Two 20 mm lift rods, 150 mm apart, run through a 25 mm thick aluminium guide plate on a weeding tool's arm. Round each rod the plate's underside has a seat 30 mm across and 5.5 mm deep, filled by a bush flange and a wiper whose lip stands 2 mm proud and is 24 mm across at its root; design the piece that keeps both pairs in their seats. On one of an arm's four rods a collar 40 mm across strikes it from below at the top of the lift with up to 1.5 kN. Soil and water reach it, the plate is solid between the rods, and 480 are needed a year.

One strip can hold both seats shut, which halves the pieces and screws. It is laser-cut from 3 mm 5052 and left bare, since this aluminium stands rain without a coating.

Each rod hole is 26 mm. It clears the wiper's lip by 1 mm all round and still covers 2 mm of the rim of the 30 mm seat.

The strip is 40 wide and 196 long, so the collar lands on it fully. The plate backs the ring from 30 to 40 mm, about 550 mm², so 1.5 kN presses with less than 3 MPa and the strip isn't bent.

Two M5 screws hold it, 45 mm either side of the middle. That is 30 mm from each rod, so a 9.5 mm button head stays 5 mm clear of the collar and the thread stays clear of the seat.

The part in build123d (millimetres):

```python
"""Bush retainer."""

from functools import cache
from build123d import *

RETAINER = (40, 196, 3)
RETAINER_HOLE = 26
RETAINER_SCREW = 45
ROD_PITCH = 150
UP = (0, 0, 1)
UNDER = (Align.CENTER, Align.CENTER, Align.MAX)
CLEAR = {3: 3.4, 4: 4.5, 5: 5.5, 6: 6.6, 8: 9, 10: 11, 12: 13.5, 16: 17.5}


def aim(point, way):
    """A place at the point, with its -z along the way of the drill or screw."""
    return Plane(origin=point, z_dir=-Vector(way)).location


def peg(d, length, way, points, mode=Mode.ADD):
    with Locations(*[aim(p, way) for p in points]):
        Cylinder(d / 2, length, align=UNDER, mode=mode)


def drill(d, depth, way, points):
    peg(d, depth, way, points, Mode.SUBTRACT)


def rounded(size, radius, spots=((0, 0),), plane=Plane.XY):
    with BuildSketch(plane, mode=Mode.PRIVATE) as shape:
        with Locations(*spots):
            RectangleRounded(size[0], size[1], radius)
    return shape.sketch


@cache
def make_bush_retainer():
    """Shuts two wipers and the flanges of their bushes in the guide plate."""
    t = RETAINER[2]
    with BuildPart() as strip:
        extrude(rounded(RETAINER, 10), t)
        drill(RETAINER_HOLE, t, UP, [(0, s * ROD_PITCH / 2, 0) for s in (-1, 1)])
        drill(CLEAR[5], t, UP, [(0, s * RETAINER_SCREW, 0) for s in (-1, 1)])
    return strip.part


result = make_bush_retainer()
```
